This is the fixed core of a small outrunner motor that drives a quadcopter's propeller, in dry, dusty air. All heights count from its mounting face. Four M3 screws on a 19 mm circle enter that face by 3 mm. Two 5 x 11 x 5 mm ball bearings carry the shaft, at 4 to 9 mm and 12.3 to 17.3 mm; below the lower one, a screw and washer 8 mm across turn with the shaft and reach down to 0.75 mm. The stator occupies 8.9 to 15.4 mm and has a 13.44 mm bore with one flat, 6.32 mm from the axis. The rotor runs round it with a 0.2 mm air gap; its lip, 33.8 mm across, starts at 8.2 mm. The stator's winding, 18 mm across inside, hangs down to 6.75 mm; its three 2.2 mm leads come out side by side, 6.9 mm wide in all, opposite the flat, and slope down past the base to the arm below. Thrust is 24 N upward through the lower bearing, with a torque reaction of 0.3 N m. Make 8,000 a year.

With an air gap of 0.2 mm, bearings and stator must share one axis, so the base is turned from 7075-T6 aluminium bar, then milled and anodised.

A 4 mm flange, 25.2 mm across, takes the threads. Four milled scallops remove what lies between the screws and leave four lobes; the leads pass down through the scallop opposite the flat. A 14.6 mm neck rises to 8.9 mm and forms the ledge on which the stator sits. Above it a 13.4 mm tube fills the stator's bore, and a flat 0.4 mm deep clocks the stack against the torque.

The bearings press into 10.99 mm seats from opposite ends, up to shoulders with a 9.6 mm bore between them. Thrust pushes the lower bearing up against its shoulder, so it does not rely on the press fit. The tube's wall beside the upper bearing is 1.2 mm, and 0.8 mm at the flat. Below the lower bearing the bore stays open for the turning screw and washer.

The part in CadQuery (millimetres):

```python
"""Motor base."""

import cadquery as cq

MOTOR_PCD = 19
BASE_D, BASE_T, NECK_D, TUBE_D, TUBE_FLAT, TUBE_TOP = 25.2, 4, 14.6, 13.4, 0.4, 16.8
SCALLOP_R, SCALLOP_AT = 6, 13.6
BEARING_D, BEARING_W, BEARING_FIT, SHOULDER_D = 11, 5, 0.01, 9.6  # bearing 685
BEARING_Z = (4, 12.3)
STATOR_Z = 8.9


def turned(profile):
    """A half section (radius, z) in the XZ plane, revolved about Z."""
    return cq.Workplane("XZ").polyline(profile).close().revolve(360, (0, 0, 0), (0, 1, 0))


seat, (lower, upper) = (BEARING_D - BEARING_FIT) / 2, BEARING_Z
base = turned([(seat + 0.3, 0), (BASE_D / 2, 0), (BASE_D / 2, BASE_T), (NECK_D / 2, BASE_T), (NECK_D / 2, STATOR_Z), (TUBE_D / 2, STATOR_Z),
               (TUBE_D / 2, TUBE_TOP - 0.3), (TUBE_D / 2 - 0.3, TUBE_TOP), (seat + 0.3, TUBE_TOP), (seat, TUBE_TOP - 0.3), (seat, upper), (SHOULDER_D / 2, upper),
               (SHOULDER_D / 2, lower + BEARING_W), (seat, lower + BEARING_W), (seat, 0.3)])

flat = (
    cq.Workplane("XY", origin=(TUBE_D / 2 - TUBE_FLAT, 0, STATOR_Z))
    .box(TUBE_D, TUBE_D, TUBE_TOP, centered=(False, True, False))
)
base = base.cut(flat)  # the flat that clocks the stator

scallops = cq.Workplane("XY").polarArray(SCALLOP_AT, 0, 360, 4).circle(SCALLOP_R).extrude(TUBE_TOP)
motor_holes = cq.Workplane("XY").polarArray(MOTOR_PCD / 2, 45, 360, 4).circle(1.5).extrude(TUBE_TOP)  # M3

result = base.cut(scallops).cut(motor_holes)
```
